A flat lithium cell, 20 by 42 by 7 mm, needs a tray on a robot's 3 mm base plate. Take the point of the plate's top under the cell's middle as datum, with x pointing away from the robot's centre. The cell lies on soft foam, 4.5 mm above the plate, and a bar at 11.5 mm holds it down. Four screw heads, 5 mm across and 1.5 mm high, stand on the plate at (−5.5, ±10) and (5, ±10). The plate has holes for 2 mm screws, 8 mm long, at (5, ±24.5). The tray must stay between a motor's encoder board, whose face is at x = −12, and an upright of the motor's bracket, whose face is at x = 12; both stand higher than the plate. The cell's two leads leave at x = −2.5 from one end on the left of the robot and from the other end on the right, and the same part must serve both. Ten are made a year.

Thin walls round a soft cell, with no sharp edges and only ten a year, suit nylon powder printing. It is built open side up.

The pocket is 20.6 by 42.6 mm, which gives the cell 0.3 mm on each side, and 6 mm deep. The walls are 1.2 mm thick, and a lead-in widens the mouth by 0.4 mm all round so that the pouch doesn't catch when it is laid in. Outside, the tray is 23 mm wide, which leaves 0.5 mm to the encoder board and to the upright.

The rim sets the size of the lead-in and of the outer corner radius, which is 1 mm. They leave 0.8 mm along the sides and 0.7 mm where the lead-in's square corners meet the rounded outside. A lead-in of 0.7 mm with a radius of 1.5 mm would leave 0.5 mm along the sides, but only 0.09 mm at the corners. That is too thin to print, and a ragged edge there would face the pouch.

The floor is 2.5 mm thick, higher than the 1.5 mm screw heads, which sit in four 6.5 mm holes. That leaves 2 mm under the cell for the foam.

Two bosses of 5.6 mm at the ends take the screws from below, with 5 mm of each screw in the nylon. Both end walls have a 9 mm gap at x = −2.5. The tray can then be turned half round for the other side, and the leads still find a way out.

The model, in FreeCAD:

```python
"""Cell cradle. Open tray for one cell, which lies on its foam pad under a bar. The floor stands higher than the four screw heads on the plate."""

import FreeCAD as App
import Part
from FreeCAD import Vector

PILOT_D = 1.6  # for all 2 mm tapping screws
FLANGE_D = 5
BRACKET_SCREW_X, BRACKET_SCREW_ROWS = 10, (22.5, 33)
CELL_W = 20
CELL_L = 42
CELL_AT = 28
CRADLE_FLOOR, CRADLE_WALL, CRADLE_SIDE, CRADLE_PLAY, CRADLE_LEAD_IN = 2.5, 1.2, 6, 0.3, 0.4
CRADLE_SCREW_X, CRADLE_SCREW_Y, CRADLE_BOSS = 5, 24.5, 5.6
LEAD_X, LEAD_WAY_W = 2.5, 9  # where the cell's leads leave
LEAD_IN = 0.3
BRACKET_HOLES = [(side * BRACKET_SCREW_X, -row) for row in BRACKET_SCREW_ROWS for side in (1, -1)]


def box(width, length, height, x, y, z):
    """Box centred on x and y, standing on z."""
    return Part.makeBox(width, length, height, Vector(x - width / 2, y - length / 2, z))


def rectangle(width, length, z):
    """Rectangular wire centred on the Z axis."""
    x, y = width / 2, length / 2
    return Part.makePolygon([Vector(-x, -y, z), Vector(x, -y, z), Vector(x, y, z), Vector(-x, y, z), Vector(-x, -y, z)])


inner_w, inner_l, height = CELL_W + 2 * CRADLE_PLAY, CELL_L + 2 * CRADLE_PLAY, CRADLE_FLOOR + CRADLE_SIDE

cradle = box(inner_w + 2 * CRADLE_WALL, inner_l + 2 * CRADLE_WALL, height, 0, 0, 0)
corners = [e for e in cradle.Edges if e.BoundBox.ZLength > height / 2]
cradle = cradle.makeFillet(1, corners)  # a larger radius thins the rim at the lead-in's corners

r = CRADLE_BOSS / 2
left, right = CRADLE_SCREW_X - r, CRADLE_SCREW_X + r
slot = Part.Wire([
    Part.LineSegment(Vector(right, -CRADLE_SCREW_Y, 0), Vector(right, CRADLE_SCREW_Y, 0)).toShape(),
    Part.Arc(Vector(right, CRADLE_SCREW_Y, 0), Vector(CRADLE_SCREW_X, CRADLE_SCREW_Y + r, 0), Vector(left, CRADLE_SCREW_Y, 0)).toShape(),
    Part.LineSegment(Vector(left, CRADLE_SCREW_Y, 0), Vector(left, -CRADLE_SCREW_Y, 0)).toShape(),
    Part.Arc(Vector(left, -CRADLE_SCREW_Y, 0), Vector(CRADLE_SCREW_X, -CRADLE_SCREW_Y - r, 0), Vector(right, -CRADLE_SCREW_Y, 0)).toShape(),
])
cradle = cradle.fuse(Part.Face(slot).extrude(Vector(0, 0, height))).removeSplitter()

cradle = cradle.cut(box(inner_w, inner_l, CRADLE_SIDE, 0, 0, CRADLE_FLOOR))
cradle = cradle.cut(Part.makeLoft([
    rectangle(inner_w, inner_l, height - 3 * CRADLE_LEAD_IN),
    rectangle(inner_w + 2 * CRADLE_LEAD_IN, inner_l + 2 * CRADLE_LEAD_IN, height),
], True))  # lead-in

for side in (-1, 1):
    cradle = cradle.cut(box(LEAD_WAY_W, 4, CRADLE_SIDE, -LEAD_X, side * inner_l / 2, CRADLE_FLOOR))

for x, y in BRACKET_HOLES:
    cradle = cradle.cut(Part.makeCylinder(FLANGE_D / 2 + 0.75, CRADLE_FLOOR, Vector(-y - CELL_AT, x, 0)))

for side in (-1, 1):
    at = Vector(CRADLE_SCREW_X, side * CRADLE_SCREW_Y, 0)
    cradle = cradle.cut(Part.makeCylinder(PILOT_D / 2, height, at))
    cradle = cradle.cut(Part.makeCone(PILOT_D / 2 + LEAD_IN, PILOT_D / 2, LEAD_IN, at))  # lead-in

result = cradle.removeSplitter()
Part.show(result)
```
